Job: the barrel of a piston ballast tank in a model submersible. Lake water fills one side of the piston; the other side is air.

Measured from the inlet end:
- Inlet cap: spigot 69.9 across, reaching 6 mm in; bonded and watertight.
- Gear cap: spigot 69.9 across, reaching 3 mm in from the far end; dry side. The two caps' shoulders are 165 mm apart.
- Piston: 69.7 across and 21 long, travelling 135. Its O-ring, 64 inside with a 3.5 cord, sits on a 64 mm groove floor. The barrel is pushed over piston and ring from the front, gear end first.
- A rib with a 75.4 bore cradles the barrel from 80 to 84 mm.

The water reaches 1 bar above the air. Five a year.

The ring has to seal and slide over the whole stroke, so the bore matters most. At 70 mm the gap over the groove is 3.0, and the 3.5 cord is squeezed 14%: tight enough to seal, with modest friction.

PVC pressure pipe of 75 mm fits the cradle and bonds to the cap. I bore it through in one pass, so there is no step for the ring to cross. The wall left is 2.5 mm; at 1 bar its hoop stress is 0.1 x 35 / 2.5 = 1.4 MPa.

The length is 165: 6 and 3 for the spigots, 21 for the piston and 135 for its travel. The free ring measures 71 across, so the gear end opens to 71.4 over 2 mm and gathers it in without a cut. The inlet end has only a 0.3 chamfer, to guide the bonded spigot.

The part in build123d (millimetres):

```python
"""Tank cylinder."""

from build123d import *

TANK_D = 75
TANK_BORE = 70
TANK_L = 176
CAP_T = 10
CAP_FLANGE = 4
GEAR_CAP_SPIGOT = 3
CYLINDER_L = TANK_L - CAP_FLANGE - (CAP_T - GEAR_CAP_SPIGOT)


def half_section(points):
    """The sketch of a turned piece from its (diameter, z) corners."""
    with BuildSketch(Plane.XZ) as section:
        with BuildLine():
            Polyline(*[(d / 2, z) for d, z in points], close=True)
        make_face()
    return section.sketch


with BuildPart() as cylinder:
    revolve(half_section([(TANK_BORE + 0.6, 0), (TANK_D, 0), (TANK_D, CYLINDER_L), (TANK_BORE + 1.4, CYLINDER_L), (TANK_BORE, CYLINDER_L - 2), (TANK_BORE, 0.3)]))

result = cylinder.part
```
